- Job: one of three points by which a ceiling-hung picking robot hangs from its machine frame.
- Datum: underside of the robot's 8 mm stainless base plate, on the pad's axis. The plate has a 35.4 mm hole there.
- Above: the frame's flat seat lies 22 mm above the datum. An M16 bolt comes down through it on the axis.
- Below: a 6 mm wall passes under the hole. It is cut away 23.5 mm to each side down to 10 mm below the datum, then narrows to 14 mm to each side at 23 mm. A 6 mm gusset also stands under the plate; its nearest corner is 22.9 mm from the axis.
- Load: up to 4 kN, pull or push, reversing with each pick.
- Indoors, wiped with damp cloths.
- 180 a year.

The bolt pulls the pad upward, so the pad should hang the plate by its shape and not by a weld alone. I turn it from stainless 304 bar, which welds to the plate. A 35 mm body passes through the hole, and a 45 mm collar, 9 mm thick, bears under the plate. The ring of contact is π/4 × (45² − 35.4²) = 606 mm², so a pull of 4 kN presses with under 7 MPa. A push lifts the plate off the collar, and then the weld alone holds it. So the weld must run all round the body on the plate's top, as a 5 mm fillet: its throat is 3.5 mm, its area π × 35 × 3.5 = 385 mm², and 4 kN loads it with about 10 MPa, which is little even for a load that reverses with each pick.

The M16 thread is 26 mm deep and blind. That depth needs metal below the plate; the pad runs on 22 mm under it. Below the collar it tapers to 26 mm, which follows the cut-out in the wall with about 1 mm to spare. The gusset is closer: its corner clears the collar by 22.9 − 22.5 = 0.4 mm, and the pad's play in the hole can take 0.2 mm of that, so the pad must be centred in the hole before it is welded. The total height is 44 mm, with 13 mm left solid under the tapping hole. The top edge has a 1 mm chamfer.

The model, in build123d:

```python
"""Mounting pad."""

from build123d import *

PLATE_T, PAD_H = 8, 14
PAD_D = 35
PAD_COLLAR_D = 45
PAD_COLLAR_H = 9
PAD_TIP_D = 26
PAD_UNDER = 22
PAD_THREAD, PAD_THREAD_DEPTH = 16, 26  # ceiling bolts M16 on a 500 circle
PITCH = {3: 0.5, 4: 0.7, 5: 0.8, 6: 1, 8: 1.25, 10: 1.5, 12: 1.75, 16: 2}
TAP_DRILL = {3: 2.5, 4: 3.3, 5: 4.2, 6: 5, 8: 6.8, 16: 14}
DOWN = (Align.CENTER, Align.CENTER, Align.MAX)


def half_section(outside, inside=None):
    """Half of a turned piece, from two chains of (diameter, z) or (diameter, z, radius of the arc that ends there)."""
    inside = inside or [(0, outside[0][1]), (0, outside[-1][1])]
    with BuildSketch(Plane.XZ) as sketch:
        with BuildLine():
            for chain in (outside, inside, (outside[0][:2], inside[0][:2]), (outside[-1][:2], inside[-1][:2])):
                for a, b in zip(chain, chain[1:]):
                    start, end = (a[0] / 2, a[1]), (b[0] / 2, b[1])
                    if len(b) > 2:
                        RadiusArc(start, end, b[2])
                    elif start != end:
                        Line(start, end)
        make_face()
    return sketch.sketch


def drill(d, depth):
    """A hole down from each current location."""
    Cylinder(d / 2, depth, align=DOWN, mode=Mode.SUBTRACT)


def core_depth(size, depth):
    return depth + 2.5 * PITCH[size]


def tap_blind(size, depth):
    drill(size, depth)
    drill(TAP_DRILL[size], core_depth(size, depth))


PAD_TOP = PLATE_T + PAD_H
PAD_OUTSIDE = [(PAD_TIP_D, -PAD_UNDER), (PAD_COLLAR_D, -PAD_COLLAR_H), (PAD_COLLAR_D, 0), (PAD_D, 0), (PAD_D, PAD_TOP - 1), (PAD_D - 2, PAD_TOP)]

with BuildPart() as pad:
    revolve(half_section(PAD_OUTSIDE), Axis.Z)
    with Locations((0, 0, PAD_TOP)):
        tap_blind(PAD_THREAD, PAD_THREAD_DEPTH)

result = pad.part
```
